- The shaft carries one brush roller of a robot vacuum, held at one end only.
- Datum: the gearbox's mounting face; z runs toward the roller's free end.
- Two ball bearings with 5 mm bore, at z -1.5 to 3.5 and 17 to 22.
- Drive gear, 4.7 mm wide, at z -9.3 to -4.6. The gearbox cover is at -9.6.
- The roller's plastic hub starts against the second bearing at z 22 and is 20 mm long. The roller itself ends at z 78.
- Gear and roller must not slip at 0.15 N m. The shaft must not wander along its axis.
- Worst side load: 10 N at the roller's free end, when a sill lifts the brush there. 1,250 rpm.
- Damp dust and hair. 400,000 a year.

Bearings of 5 mm bore fix the diameter. Is that stiff enough for an overhung roller? The load acts 58.5 mm beyond the second bearing's middle: 10 x 58.5 = 585 N mm, or about 57 MPa in the flatted section. Stainless steel 303 takes that easily, resists damp dust and cuts cleanly. As for stiffness, the bearings' middles are 18.5 mm apart, and even if the hub didn't stiffen the shaft at all, its bending would move the roller's free end by only about 0.16 mm. That is little for a brush.

The shaft runs from z -9.3 to 42, level with the gear's outer face and the far end of the roller's hub. One flat, 1.9 mm from the axis, runs along its whole length and drives both gear and roller. A single straight pass of the cutter makes it, and the parts can't end up turned against each other. The bearings still sit on more than three quarters of the circumference.

A groove of 4 mm diameter just outside the first bearing takes a retaining clip. With the roller's hub against the second bearing, this holds the shaft lengthwise. Chamfers of 0.3 mm start the press fits.

CAD program (FreeCAD, mm):

```python
"""Roller shaft."""

import FreeCAD as App
import Part
from FreeCAD import Vector

SHAFT_D, SHAFT_FLAT, SHAFT_CHAMFER = 5, 1.9, 0.3  # the flat, from the axis
GROOVE_D = 4
GROOVE_W = 0.8
ROLLER_SHAFT = -9.3, 42, (-2.4,), ((-9.3, 42),)  # its ends, its groove and its flat


def disc(d, z0, z1):
    return Part.makeCylinder(d / 2, z1 - z0, Vector(0, 0, z0))


def flatted_shaft(z0, z1, grooves, flats):
    shaft = disc(SHAFT_D, z0, z1)
    rims = [e for e in shaft.Edges if isinstance(e.Curve, Part.Circle)]
    shaft = shaft.makeChamfer(SHAFT_CHAMFER, rims)
    for z in grooves:
        ring = disc(SHAFT_D + 1, z, z + GROOVE_W).cut(disc(GROOVE_D, z, z + GROOVE_W))
        shaft = shaft.cut(ring)
    for start, end in flats:
        shaft = shaft.cut(Part.makeBox(SHAFT_D - SHAFT_FLAT, 2 * SHAFT_D, end - start,
                                       Vector(SHAFT_FLAT, -SHAFT_D, start)))
    return shaft.removeSplitter()


result = flatted_shaft(*ROLLER_SHAFT)
Part.show(result)
```
